- Pivot for the lid of a mobile parts washer; the lid swings through 60°.
- It runs through 24 interleaved knuckles, half of them on the tub and half on the lid. Each has a 4.3 mm bore and is 6.7 mm outside. Measured from the left end face of the first, the row is 587.4 mm long, with gaps of 0.6 mm between knuckles.
- It goes in lengthways from the right, once tub and lid are painted.
- It must not creep out while the cart rolls over rough concrete, and nothing may stand out sideways beyond the knuckles, or more than 3 mm beyond the ends of the row.
- Worst load: 177 N across the pin, from the lid's spring stay with the lid shut.
- Damp air and splashes of mildly alkaline cleaner.
- We need 4,000 a year.

A straight wire is enough here, provided that it can't work its way out.

The wire is 4 mm, which leaves 0.3 mm in the bores, so it slides through a row of 24 that is never quite straight. Strength doesn't decide the diameter: if a single gap between two knuckles took the whole 177 N, the shear would be 177 / 12.6 = 14 MPa.

Each end has a head 6 mm across and 1.5 mm thick, 587.4 mm apart. The heads overlap the bores by 0.85 mm all round, yet stay inside the 6.7 mm knuckles. One is formed beforehand; the other is upset once the pin is through. Each takes only 3.4 mm of wire, less than one diameter, so it can be upset without buckling.

That calls for a soft steel, hence C10C, zinc plated against the damp.

The model, in build123d:

```python
"""Hinge pin, with both heads formed. z runs along it to the right from the middle of the row, whose left end face is at z = -293.7."""

from build123d import *

KNUCKLES = 24
KNUCKLE = 24.5
KNUCKLE_GAP = 0.6
HINGE_PIN_D, HINGE_HEAD_D, HINGE_HEAD_H = 4, 6, 1.5
HINGE_L = KNUCKLES * KNUCKLE
HINGE_GRIP = HINGE_L - KNUCKLE_GAP
SIDES = (-1, 1)

with BuildPart() as pin:
    Cylinder(HINGE_PIN_D / 2, HINGE_GRIP)
    with Locations([(0, 0, s * (HINGE_GRIP + HINGE_HEAD_H) / 2) for s in SIDES]):
        Cylinder(HINGE_HEAD_D / 2, HINGE_HEAD_H)

result = pin.part
```
